The last piece of a robot's forearm joins a belt room behind it to an oil-filled roll reducer in front, and keeps oil and belts apart. Measured from its rear joint face, x forward and z up, the reducer seats at x 87 mm with a 236 mm flange, a 196 mm spigot 5 mm long, sixteen M8 on 216 mm and two 8 mm dowels at y ±110 mm; the bearing shield behind has a 202 mm bore 6 mm deep and four 8.05 mm holes on 220 mm, for 8 mm dowels pressed into this piece; twelve of the M8 are studs that run on through it, and four M6 screws, in line with the other four M8, hold it on until the studs do. Two 20 mm shafts at z ±70 mm end in 6004 bearings and a hollow gear on the axis runs in a 61909, all from x 52 mm forward, the gear also in a 50 x 62 x 7 seal; belt rollers pivot on M6 screws at y −42.5, z 47 and y 38.5, z −45. The joint sees 4.0 kN m at peak, and 400 are needed a year.

The brief asks for two joints, three bearing seats and an oil wall in 87 mm of length. I cast it in A356 round one core, and cut the rear spigot and all three bearing seats in one set-up, so that the belts' centres hold.

A 21 mm bulkhead divides the drum. The two 6004 bores are blind: with their relief they go 16 mm deep and leave 5 mm of metal, so only the hollow gear needs a seal. The drum is 236 mm across, like the reducer, which leaves 5.5 mm outside the 9 mm stud holes.

Sixteen M8 at 24 kN hold 16 × 24 × 0.15 × 0.108 = 6.2 kN m by friction, above the 4.0 peak. At the shield only the twelve long studs clamp: 12 × 24 × 0.15 × 0.108 = 4.7 kN m. A torque wrench can fall a quarter short, which leaves 3.5, so the four dowels there must be able to hold the peak alone: 4.0 / (4 × 0.11) = 9.1 kN each, or 181 N/mm² in shear, about half of what breaks them. The reducer's spigot does the centring. Round holes for its two dowels would fight that, so they enter radial slots, 8.1 by 10 mm. Two taper plugs fill and drain the oil side, and a 22 mm hole lets a fitter look at the belts.

The model, in build123d:

```python
"""Wrist housing."""

import math
from collections import namedtuple
from functools import cache
from build123d import *

EXTENSION = 400
FOREARM = 1100 + EXTENSION  # A3 to the wrist centre
STOCK = 3  # left on castings for machining
LEAD_IN = 0.8
PLAY = 0.04  # off a spigot that slips into its bore
MILLED_PLAY = 0.16  # where a large spigot or its bore is milled round
PITCH = {3: 0.5, 4: 0.7, 5: 0.8, 6: 1, 8: 1.25, 10: 1.5, 12: 1.75, 14: 1.5, 16: 2, 18: 1.5, 20: 2.5, 24: 3}
CLEARANCE = {3: 3.4, 4: 4.5, 5: 5.5, 6: 6.6, 8: 9, 10: 11, 12: 13.5, 16: 17.5, 24: 26}
Reducer = namedtuple("Reducer", "name flange body bore journal length ring case_bolts out_bolts lid_bolts pinion torque")
ROLL = Reducer("Roll reducer", 236, 196, 176, 156, 89, (44, 84), (108, 16, 8), None, None, 45, 1600)
SHAFT_D = 20
B6004 = (20, 42, 12)
B61909 = (45, 68, 12)
ARM_FRONT = 535
SHAFT_PITCH = 70
SHIELD_X, SHIELD_L = ARM_FRONT + EXTENSION, 48
SPIGOT_L = 5
HOUSING_X = SHIELD_X + SHIELD_L
FORK_REAR = -346
A4_OUT = FOREARM + FORK_REAR
HOUSING_L, HOUSING_R = A4_OUT - ROLL.ring[1] - HOUSING_X, 118
BULKHEAD_X, BULKHEAD_T = A4_OUT - ROLL.length - 9, 21  # front and thickness of the wall between A4's oil and the input belts
DRY_X = BULKHEAD_X - BULKHEAD_T
LAY_X = {"A5": -250, "A6": -225}  # where the bevel pairs turn the drives into the cheeks
SEALS = {"Input seal": (52, 72, 12), "Wrist seal": (50, 62, 7), "Carrier seal": (45, 60, 8), "Hollow shaft seal": (30, 37, 4), "Centre shaft seal": (SHAFT_D, 26, 4),
         "Lay shaft seal": (25, 42, 7), "Sleeve seal": (25, 35, 7), "Trunnion seal": (70, 110, 8)}
Belt = namedtuple("Belt", "first second distance length roller")
BELTS = {"A4 input": Belt("A4", "input", SHAFT_PITCH, 330, (43, 42.5)), "A5 input": Belt("A5", "input", SHAFT_PITCH, 320, (41, 38.5)),
         "A5 cheek": Belt("cheek", "cheek", -LAY_X["A5"], 710, (115, 14)), "A6 cheek": Belt("cheek", "cross", -LAY_X["A6"], 635, (90, 24))}
ROLLER_THROW = 4
WAYS = {"+X": (1, 0, 0), "-X": (-1, 0, 0), "+Y": (0, 1, 0), "-Y": (0, -1, 0), "+Z": (0, 0, 1), "-Z": (0, 0, -1)}
CENTRE = ((0, 0),)
CUT = Mode.SUBTRACT
ASIDE = Mode.PRIVATE


def on(way, x=0, y=0, z=0):
    """The plane through a point that looks along an axis."""
    return Plane((x, y, z), x_dir=(0, 1, 0) if "X" in way else (1, 0, 0), z_dir=WAYS[way])


def polar(r, angle):
    return r * math.cos(math.radians(angle)), r * math.sin(math.radians(angle))


def circle_of(r, count, *_, start=None):
    """Even spots on a circle, half a step off the x axis unless a start is given."""
    return [polar(r, (180 / count if start is None else start) + 360 * k / count) for k in range(count)]


def outline(points, r=0, at=Plane.XY):
    """A polygon; a corner is rounded by its third number, or else by r."""
    flat = [p[:2] for p in points]
    turning = sum(a[0] * b[1] - a[1] * b[0] for a, b in zip(flat, flat[1:] + flat[:1]))
    with BuildSketch(at) as sketch:
        Polygon(*(flat if turning > 0 else flat[::-1]), align=None)
        for p in points:
            if radius := p[2] if len(p) > 2 else r:
                fillet(sketch.vertices().sort_by_distance((*p[:2], 0))[0], radius)
    return sketch.sketch


def oblong(w, h, r=0, at=Plane.XY, spots=CENTRE):
    with BuildSketch(at) as sketch:
        with Locations(*spots):
            RectangleRounded(w, h, r) if r else Rectangle(w, h)
    return sketch.sketch


def discs(d, at=Plane.XY, spots=CENTRE):
    with BuildSketch(at) as sketch:
        with Locations(*spots):
            Circle(d / 2)
    return sketch.sketch


def arc_slot(r, start, sweep, width, at=Plane.XY):
    with BuildSketch(at) as sketch:
        with BuildLine(mode=ASIDE) as path:
            CenterArc((0, 0), r, start, sweep)
        SlotArc(path.edges()[0], width)
    return sketch.sketch


def turned(profile, at=Plane.XY, mode=Mode.ADD):
    """Revolves (radius, height) corners about the plane's normal."""
    side = Plane(at.origin, x_dir=at.x_dir, z_dir=-at.y_dir)
    return revolve(outline(profile, at=side), Axis(at.origin, at.z_dir), mode=mode)


def rod(d, z0, z1, at=Plane.XY, spots=CENTRE, mode=Mode.ADD, taper=0):
    return extrude(discs(d, at.offset(z0), spots), z1 - z0, taper=taper, mode=mode)


Feature = namedtuple("Feature", "kind name at spots d depth more", defaults=[0])


def face(name, at, d, cored=0, stock=STOCK + 1, spots=CENTRE):
    """A round face in the plane, cleared of what stands over it."""
    return Feature("face", name, at.offset(stock), spots, d, stock, cored)


def seat(name, at, d, depth, cored=0, spots=CENTRE):
    """A bore with a lead-in: bored to H7 up to 100 across."""
    return Feature("seat", name, at, spots, d, depth, cored)


def reducer_seat(name, at, size, depth, cored):
    """For the ground spigot of a reducer's case."""
    return seat(name, at, size.body - PLAY + MILLED_PLAY, depth, cored)


def drilled(name, at, spots, d, depth):
    return Feature("drill", name, at, spots, d, depth)


def reamed(name, at, spots, d, depth):
    return Feature("ream", name, at, spots, d, depth)


def tapped(name, at, spots, m, depth):
    return Feature("tap", name, at, spots, m, depth)


def spotfaced(name, at, spots, d, stock):
    return Feature("sink", name, at.offset(stock), spots, d, stock)


def pilot_of(f):
    """Diameter and depth of the drill that goes before a tap or a reamer."""
    return (round(f.d - PITCH[f.d] + 0.01, 1), f.depth + 2 * PITCH[f.d]) if f.kind == "tap" else (round(f.d, 1) - 0.25, f.depth + 1.5)


def cutter(f):
    """What one feature takes away, about its own origin."""
    with BuildPart() as tool:
        if f.kind == "flat":
            extrude(oblong(*f.d, f.more), -f.depth)
        elif f.kind == "key":
            with BuildSketch():
                SlotOverall(*f.d)
            extrude(amount=-f.depth)
        elif f.kind in ("under", "track"):
            extrude(arc_slot(*f.more, f.d), -f.depth)
        elif f.kind == "slope":
            extrude(outline([(0, 0), (f.depth * math.tan(math.radians(f.more)), -f.depth), (f.depth, -f.depth), (f.depth, 0)], at=Plane.YZ), f.d / 2, both=True)
        elif f.kind == "groove":
            turned([((f.d + side * f.more) / 2, z) for side, z in ((-1, 0), (1, 0), (1, -f.depth), (-1, -f.depth))])
        elif f.kind == "spigot":
            turned([(f.d / 2 - LEAD_IN, 0), (f.more / 2, 0), (f.more / 2, -f.depth), (f.d / 2, -f.depth), (f.d / 2, -STOCK - 1 - LEAD_IN), (f.d / 2 - LEAD_IN, -STOCK - 1)])
        elif f.kind == "countersink":
            turned([(0, 0), (f.d / 2, 0), (0, -f.d / 2)])
        elif f.kind in ("face", "sink", "deep"):
            rod(f.d, -f.depth, 0)
        elif f.kind == "seat":
            turned([(0, 0), (f.d / 2 + LEAD_IN, 0), (f.d / 2, -LEAD_IN), (f.d / 2, -f.depth), (0, -f.depth)])
        else:
            d, deep = (f.d, f.depth) if f.kind == "drill" else pilot_of(f)
            step = [(d / 2, -f.depth), (d / 2, -deep)] * (f.kind != "drill")
            turned([(0, 0), (f.d / 2, 0), (f.d / 2, -f.depth), *step, (0, -deep - 0.3 * d)])
    return tool.part


def machine(features):
    add([f.at.location * Pos(*spot) * tool for f in features for tool in [cutter(f)] for spot in f.spots], mode=CUT, clean=False)


A4_GAUGE_R = 110


def plug_holes(mouths, wall=0, d=8, spots=CENTRE):
    """To fill and drain a gear chamber, through flush taper plugs. A thick wall is drilled on with d"""
    return [f for at in mouths for f in (tapped("plug", at.offset(2), CENTRE, 14, 14), *[drilled("plug", at.offset(2), spots, d, wall + 6)] * (wall > 0))]


def retainer_spots(bearings, size=B6004):
    """Two screws with large washers keep each outer ring on its shoulder."""
    return [(u + side * (size[1] / 2 + 6), v) for u, v in bearings for side in (-1, 1)]


def roller_seat(belt, at, hand=1):
    """The plane's x lies along the belt's; hand is -1 where it looks the other way."""
    u, v = BELTS[belt].roller
    spots = [(u + ROLLER_THROW, hand * v)]
    return [spotfaced("roller seat", at, spots, 28, 4), tapped("roller screw", at, spots, 6, 10)]


WRIST_DRIVES = {"A4": 1, "A6": 0, "A5": -1}  # from the top motor down
WRIST_PILOT = 202
SHAFT_SPOTS = [(0, k * SHAFT_PITCH) for k in WRIST_DRIVES.values()]
SHORT_STUDS = [spot for spot in circle_of(*ROLL.case_bolts) if abs(spot[1]) < 30]
LONG_STUDS = [spot for spot in circle_of(*ROLL.case_bolts) if spot not in SHORT_STUDS]
WRIST_DOWELS = circle_of(A4_GAUGE_R, 4, start=0)
CASE_DOWELS, CASE_SLOT = WRIST_DOWELS[::2], (10, 8.1)  # its spigot centres the A4 reducer's case, and two dowels in it enter radial slots in the housing
INPUT_SPOTS, WEB = SHAFT_SPOTS[::2], on("-X", -SPIGOT_L)
REAR_SPIGOT = Feature("spigot", "spigot", WEB.offset(STOCK + 1), CENTRE, WRIST_PILOT - MILLED_PLAY, SPIGOT_L + STOCK + 1, 2 * HOUSING_R + 16)


def spigoted_drum(length):
    turned([(0, -SPIGOT_L - STOCK), (103, -SPIGOT_L - STOCK), (104, -STOCK), (HOUSING_R, -STOCK), (HOUSING_R, length + STOCK), (0, length + STOCK)], on("+X"))


WALL_X, DRY_FACE = BULKHEAD_X - HOUSING_X, on("-X", DRY_X - HOUSING_X)
PLUG_AT, PLUG_D = (42, 116, -30), 60  # inspection plug over the input belts
ROLLER_SEAT = 18  # behind the bulkhead's front
HOUSING_PLUGS = [Plane((WALL_X + 1, *polar(HOUSING_R, angle)), x_dir=(1, 0, 0), z_dir=(0, *polar(1, angle))) for angle in (135, 225)]
HOUSING_CUTS = [
    face("A4 reducer face", on("+X", HOUSING_L), 2 * HOUSING_R + 10, 180),
    reducer_seat("A4 reducer seat", on("+X", HOUSING_L), ROLL, HOUSING_L - WALL_X, 40),
    seat("shaft seal", on("+X", WALL_X), *SEALS["Wrist seal"][1:], 50),
    face("gear hole", on("+X", WALL_X - 10), 58, 50, 3),
    tapped("reducer screws", on("+X", HOUSING_L), SHORT_STUDS, 8, 23),
    drilled("wrist screws", on("+X", HOUSING_L), LONG_STUDS, CLEARANCE[8], HOUSING_L / 2 + 1),
    face("spigot end", on("-X", -SPIGOT_L), 216, 180),
    REAR_SPIGOT,
    face("bulkhead", DRY_FACE, 192, 50),
    seat("input bearings", DRY_FACE, B6004[1], B6004[2] + 0.3, spots=INPUT_SPOTS),
    spotfaced("bearing reliefs", DRY_FACE.offset(-B6004[2] - 4), INPUT_SPOTS, 28, 4),
    seat("gear bearing", DRY_FACE, *B61909[1:], 50),
    tapped("shield screws", on("-X"), SHORT_STUDS, 6, 15),
    drilled("wrist screws", on("-X"), [(u, -v) for u, v in LONG_STUDS], CLEARANCE[8], HOUSING_L / 2 + 1),
    Feature("key", "dowel slots", on("+X", HOUSING_L), CASE_DOWELS, CASE_SLOT, 13),
    reamed("dowels", on("-X"), WRIST_DOWELS, 8, 13),
    face("plug face", on("+Y", *PLUG_AT), PLUG_D + 8, stock=6),
    seat("plug bore", on("+Y", *PLUG_AT), 22, 32),
    tapped("bearing retainers", DRY_FACE, retainer_spots(CENTRE, B61909), 6, 10),
    *[f for axis in ("A4", "A5") for f in roller_seat(f"{axis} input", Plane((WALL_X - ROLLER_SEAT, 0, 0), (0, 0, WRIST_DRIVES[axis]), (-1, 0, 0)), -1)],
    *plug_holes(HOUSING_PLUGS, 20, 6, [(2.5, 0)]),
]


@cache
def housing_skin():
    with BuildPart() as skin:
        spigoted_drum(HOUSING_L)
        rod(PLUG_D + 8, -28, 2, on("+Y", *PLUG_AT), taper=4)
    return skin.part


@cache
def housing_rooms():
    floor = WALL_X - BULKHEAD_T - STOCK
    with BuildPart() as rooms:
        turned([(0, -30), (97, -30), (97, 6), (100, 14), (100, floor, 3), (26, floor), (26, WALL_X + STOCK), (94, WALL_X + STOCK), (95, HOUSING_L + 30), (0, HOUSING_L + 30)], on("+X"))
    return rooms.part


with BuildPart() as housing:
    add(housing_skin())
    add(housing_rooms(), mode=CUT)
    machine(HOUSING_CUTS)

result = housing.part
```
